A toy robot rolls on two of these, 40,000 a year, each inside a rubber tyre 40 mm across and 10 mm wide with a bore of 34.2 mm and an inner groove 4 mm wide and 0.8 mm deep. The wheel sits loose on a 4 mm steel journal and is driven by a slip clutch on the same axle: from the wheel's middle plane outward, the clutch's arms fill 1.05 to 5.05 mm, with four sprung noses at ±30° and 180 ± 30° that reach a radius of 15.8 mm and have flanks falling about 0.8 mm in 5°. Inward, an 8 mm bearing nose ends 2.8 mm from that plane and the gear case stands at 6 mm. It carries 33 N when a child leans on the robot, and must let the clutch click round at 0.16 N m.

Bearing and clutch both want the middle of the wheel, so it is dished: a 1.8 mm web in the middle plane, with the clutch in the hollow outside and the bearing's nose in the hollow inside.

The outer hollow carries 36 notches, 0.8 mm deep, from a radius of 15.9 mm inward. Their 10° pitch divides both the 60° and the 120° between noses, so all four drop in together, and the flanks match.

The rim is 35 mm across, which stretches the tyre's 34.2 mm bore by 0.8 mm. A ridge 4 mm wide and 0.8 mm high fills the tyre's groove and keeps it from walking off.

The 4.1 mm bore is 2.9 mm long between its lead-ins, so 33 N gives 2.8 MPa on the journal, and it turns there only when the clutch slips. ABS is moulded with the gate on the ridge, hidden by the tyre. The web has five 6 mm holes.

CAD program (FreeCAD, mm):

```python
"""Wheel. It turns on the axle's journal only when the clutch slips."""

import math
import FreeCAD as App
import Part
from FreeCAD import Vector

WHEEL_W = 10
RIM_D = 35
RIDGE_H = 0.8
RIDGE_W = 4
JOURNAL_D = 4
WEB_T, NAVE_D, NAVE_L = 1.8, 8, 2.5  # the wheel is dished, and the gear case's bearing nose reaches in to its nave
SERRATIONS, SERRATION_R, SERRATION_H = 36, 15.9, 0.8
SLIP = 0.1


def sin(degrees):
    return math.sin(math.radians(degrees))


def cos(degrees):
    return math.cos(math.radians(degrees))


def turned(points):
    """A solid of revolution about Z, from its (radius, z) profile."""
    profile = [Vector(x, 0, z) for x, z in points]
    face = Part.Face(Part.makePolygon(profile + profile[:1]))
    return face.revolve(Vector(0, 0, 0), Vector(0, 0, 1), 360)


def bore(diameter, low, high, lead=0.25):
    """A hole with a lead-in at each end."""
    r = diameter / 2
    return turned([(0, low), (r + lead, low), (r, low + lead), (r, high - lead), (r + lead, high), (0, high)])


def polar(radius, angle):
    return radius * cos(angle), radius * sin(angle)


r, half, web, wall, nave = RIM_D / 2, WHEEL_W / 2, WEB_T / 2, 1.6, NAVE_D / 2
wheel = turned([(0, -NAVE_L), (nave, -NAVE_L), (nave + 0.1, -web), (r - wall - 0.1, -web), (r - wall, -half), (r - 0.06, -half), (r, -RIDGE_W / 2),
                (r + RIDGE_H - 0.03, RIDGE_H - RIDGE_W / 2), (r + RIDGE_H, 0), (r + RIDGE_H - 0.03, RIDGE_W / 2 - RIDGE_H),
                (r, RIDGE_W / 2), (r - 0.06, half), (0, half)])

sections = []
for z, more in ((web, 0), (half, 0.06)):  # the serration, with its draft
    points = [Vector(*polar(SERRATION_R + more - k % 2 * SERRATION_H, 180 * k / SERRATIONS), z) for k in range(2 * SERRATIONS)]
    sections.append(Part.makePolygon(points + points[:1]))
wheel = wheel.cut(Part.makeLoft(sections, True, True))

wheel = wheel.cut(bore(JOURNAL_D + SLIP, -NAVE_L, web))
for k in range(5):
    x, y = polar((r - wall + nave) / 2 - 0.5, 72 * k)
    wheel = wheel.cut(Part.makeCylinder(3, WHEEL_W, Vector(x, y, -half)))

result = wheel
Part.show(result)
```
